Please design the centre piece of a robot's ankle, on which the foot pitches and rolls. Both axes meet at its middle.

The shin ends in a fork with a 14.2 mm gap, crossed by a fixed 6 mm pin; this is the pitch axis, and dry bushes 6 × 8 × 6 run on the pin. The foot has two lugs with their inner faces 20.1 mm before and behind the centre. Each lug holds a 6 × 8 × 6 bush for a hardened 6 × 16 pin on the roll axis, and those pins belong in your part. The heel lug is closed behind its bush, so both pins have to come in through the toe lug.

Pitch runs from -20 to 45 degrees and roll to 20 degrees each way. The fork's slot ends 27 mm above the centre. Two push rods pull the foot up against the shin, so the joint carries up to 5 kN and the load reverses with each step; the controller trims the drives near the ends of travel. We make 200 a year.

With 5 kN between the pin in the middle and the lug bushes 23 mm out, the piece is a short beam: 2500 N × 23 mm = 57.5 N m at the centre. I make it a 14 × 14 × 40 mm block. Across the middle an 8 mm bore for the shin's bushes leaves 3 mm above and below, and the stress there is about 155 MPa.

That figure comes back with every step. It is about the fatigue limit of 7075 aluminium, before any notch where the bores cross, so the block is steel C45, blackened.

The roll bore is reamed to 5.98 mm right through the length, so both pins can be pressed in from one end. Each sits 10 mm deep and stops 6 mm short of the cross bore.

Two plain bores in a plain block need only a mill and two reamers. Turned 45 degrees, its ends rise 19 mm and stay inside the fork's slot.

CAD program (CadQuery, mm):

```python
"""Ankle cross."""

import cadquery as cq

PRESS = 0.02
ANKLE_CROSS, ANKLE_PIN, BUSH = (14, 40, 14), 6, (6, 8, 6)

cross = (
    cq.Workplane("XY")
    .box(*ANKLE_CROSS)
    .faces(">X")
    .workplane(origin=(0, 0, 0))
    .hole(BUSH[1])
    .faces(">Y")
    .workplane(origin=(0, 0, 0))
    .hole(ANKLE_PIN - PRESS)  # both roll pins go in from the toe
)

result = cross
```
